The drum-shaped plastic cover of a small indoor robot needs an upright support that stands on the chassis plate and takes two of the cover's screws.

Datum: z = 0 on the plate, x = 0 on the robot's centre plane, y = 0 where the cover's screw bosses end. The robot's axis is at y = -110, and the bosses come from +y.

- Plate: edge at radius 240 about the axis; M4 tapped holes at x -177 and -192, y 13.
- Cover: M4 screws along y at x -210, z 29.2 and 111.2. They are driven from outside, with no access behind.
- Cover's inside: radius 247, but 243.5 below z 5.
- Load: 15 N along y at the upper screw.
- Dry indoor air.

Each robot uses it in two places, diagonally opposite: 2,000 a year.

The cover's screws lie further out than the plate can hold a foot, so the upright has to lean outward. I cut it from 1.9 mm DC01 steel with one bend, and zinc plate it.

The foot runs from x -170 to -199 and 21 outward. Its outer corner then lies at radius 238, still on the plate. Above a knee at z 13 the upright widens to x -218 to carry the screws at -210. That edge lies at radius 244, which clears the cover's 247 but would touch the narrower 243.5 lower down; hence the knee.

Nobody can hold a nut behind, so both screws get M4 clinch nuts in 5.4 mm holes. At the foot's bend the load gives 15 × 109 / (29 × 1.9² / 6) = 94 MPa. That is enough for holding a cover, but not for leaning on it.

The model, in CadQuery:

```python
"""Shell bracket B."""

import cadquery as cq

PLATE_T = 4.76
BRACKET_T = 1.9
BEND_R = 2
CLEAR = {3: 3.4, 4: 4.5, 5: 5.5, 6: 6.6, 8: 8.4}
CLINCH_HOLE = 5.4
SHELL_SCREW_X, SHELL_SCREW_ZS = 210, (118, 200)
SHELL_BOSS_Y = 110
CASTOR_H = 84
PLATE_Z = CASTOR_H
PLATE_TOP = PLATE_Z + PLATE_T
BRACKET_X0, BRACKET_X1, BRACKET_FOOT_X, BRACKET_FOOT, BRACKET_KNEE_Z, BRACKET_TOP = 170, 218, 199, 21, 102, 209
BRACKET_SCREWS = [(177, SHELL_BOSS_Y + 13), (192, SHELL_BOSS_Y + 13)]
FAR = 600


def shell_nuts(side):
    return [(side * SHELL_SCREW_X, z - PLATE_TOP) for z in SHELL_SCREW_ZS]


side = -1

top, knee = BRACKET_TOP - PLATE_TOP, BRACKET_KNEE_Z - PLATE_TOP
blank = [(BRACKET_X0, 0), (BRACKET_FOOT_X, 0), (BRACKET_FOOT_X, knee), (BRACKET_X1, knee + 8), (BRACKET_X1, top), (BRACKET_FOOT_X - 4, top), (BRACKET_X0, knee)]

# The outline seen from the front, rounded everywhere but at the foot
front = (
    cq.Workplane("XZ")
    .polyline([(side * x, z) for x, z in blank])
    .close()
    .extrude(FAR, both=True)
    .edges("|Y")
    .edges("not <Z")
    .fillet(4)
)

# The section of the sheet with its square bend, seen from the side
bracket = (
    cq.Workplane("YZ")
    .moveTo(-BRACKET_T, top)
    .lineTo(-BRACKET_T, BEND_R + BRACKET_T)
    .tangentArcPoint((BEND_R, 0), relative=False)
    .lineTo(BRACKET_FOOT, 0)
    .lineTo(BRACKET_FOOT, BRACKET_T)
    .lineTo(BEND_R, BRACKET_T)
    .tangentArcPoint((0, BEND_R + BRACKET_T), relative=False)
    .lineTo(0, top)
    .close()
    .extrude(FAR, both=True)
    .intersect(front)
)

screw_holes = (
    cq.Workplane("XY")
    .pushPoints([(side * x, y - SHELL_BOSS_Y) for x, y in BRACKET_SCREWS])
    .circle(CLEAR[4] / 2)
    .extrude(BRACKET_T)
)
clinch_holes = (
    cq.Workplane("XZ")
    .pushPoints(shell_nuts(side))
    .circle(CLINCH_HOLE / 2)
    .extrude(BRACKET_T)
)

result = bracket.cut(screw_holes).cut(clinch_holes)
```
